Coolant and fine chips must stay out of a greased guide where a steel jaw slides in and out of a housing.

Datum: the jaw's axis.

- Jaw: 27.94 × 33.94 mm, corners chamfered 1 mm, ground; strokes 16 mm.
- Groove round it: 32 × 38 mm with 4 mm corner radius, 3.7 mm wide. A felt ring 1.5 mm thick already fills its inner end.
- Mouth of the groove, on the outside: 31 × 37 mm, 0.8 mm deep. The part has to go in through it with the jaw in place, and must come out again for service by hand.
- The groove is split between two housing pieces, so its floor must be sealed as well.
- Low drag: the jaw is closed by a modest air cylinder.
- Two per gripper, 300 a year. Tooling for it must stay small and simple.

NBR stands up to both the grease and coolant, and a rectangular ring with a thin lip is best moulded.

It is 2.1 mm thick, to share the groove with the felt. A lip only 0.25 mm thick wipes the jaw with 0.22 mm of squeeze a side, which keeps drag low. The lip lies in the flat outer face, so the ring itself has no pocket for chips. The groove's mouth still leaves a recess round the jaw, 1.5 mm wide and 0.8 mm deep, where chips can settle; it has to be brushed out when the gripper is cleaned. A bead 0.15 mm proud presses on the groove's floor and across its joint.

Behind the lip the ring opens to 0.8 mm clear of the jaw. This gives the heel room to fold inward by the 0.5 mm a side that the groove's mouth asks for.

From the flat face, the inside only widens and the outside never grows. The ring therefore comes out of a two-plate mould parted at that face, with no undercut.

CAD program (CadQuery, mm):

```python
"""Jaw seal. A ring with a thin lip on the jaw, and a bead on the groove's floor. Its flat face looks outward, and its heel gives way as it snaps in."""

import math
import cadquery as cq

GUIDE_DEPTH, GUIDE_H = 28, 34  # jaw channel
GLAND_DEPTH = 2
GLAND_R = 4
JAW_PLAY = 0.06
JAW_CHAMFER = 1
SEAL_T, SEAL_LIP, SEAL_LIP_ROOT, SEAL_HEEL, SEAL_BEAD = 2.1, 0.25, 0.85, 0.8, 0.3
SEAL_SQUEEZE, SEAL_GRIP = 0.22, 0.15  # of the lip on the jaw and of the bead in the groove: 15% together


def jaw_section(grow=0.0):
    """The jaw's cross-section: depth along x, height along y."""
    return (
        cq.Sketch()
        .rect(GUIDE_DEPTH - JAW_PLAY + 2 * grow, GUIDE_H - JAW_PLAY + 2 * grow)
        .vertices()
        .chamfer(JAW_CHAMFER + grow * (2 - math.sqrt(2)))
        .reset()
    )


def gland_section(grow=0.0):
    return (
        cq.Sketch()
        .rect(GUIDE_DEPTH + 2 * (GLAND_DEPTH + grow), GUIDE_H + 2 * (GLAND_DEPTH + grow))
        .vertices()
        .fillet(GLAND_R + grow)
        .reset()
    )


def up(z):
    return cq.Location(cq.Vector(0, 0, z))


outside, bead, lip, heel = gland_section(), gland_section(SEAL_GRIP), jaw_section(-SEAL_SQUEEZE), jaw_section(SEAL_HEEL)

seal = (
    cq.Workplane("XY")
    .placeSketch(outside)
    .extrude(SEAL_T)
    .union(cq.Workplane("XY").placeSketch(bead, outside.moved(up(SEAL_BEAD))).loft(ruled=True))
    .cut(cq.Workplane("XY").placeSketch(lip).extrude(SEAL_LIP))
    .cut(cq.Workplane("XY").placeSketch(lip.moved(up(SEAL_LIP)), heel.moved(up(SEAL_LIP_ROOT))).loft(ruled=True))
    .cut(cq.Workplane("XY").placeSketch(heel.moved(up(SEAL_LIP_ROOT))).extrude(SEAL_T))
)

result = seal
```
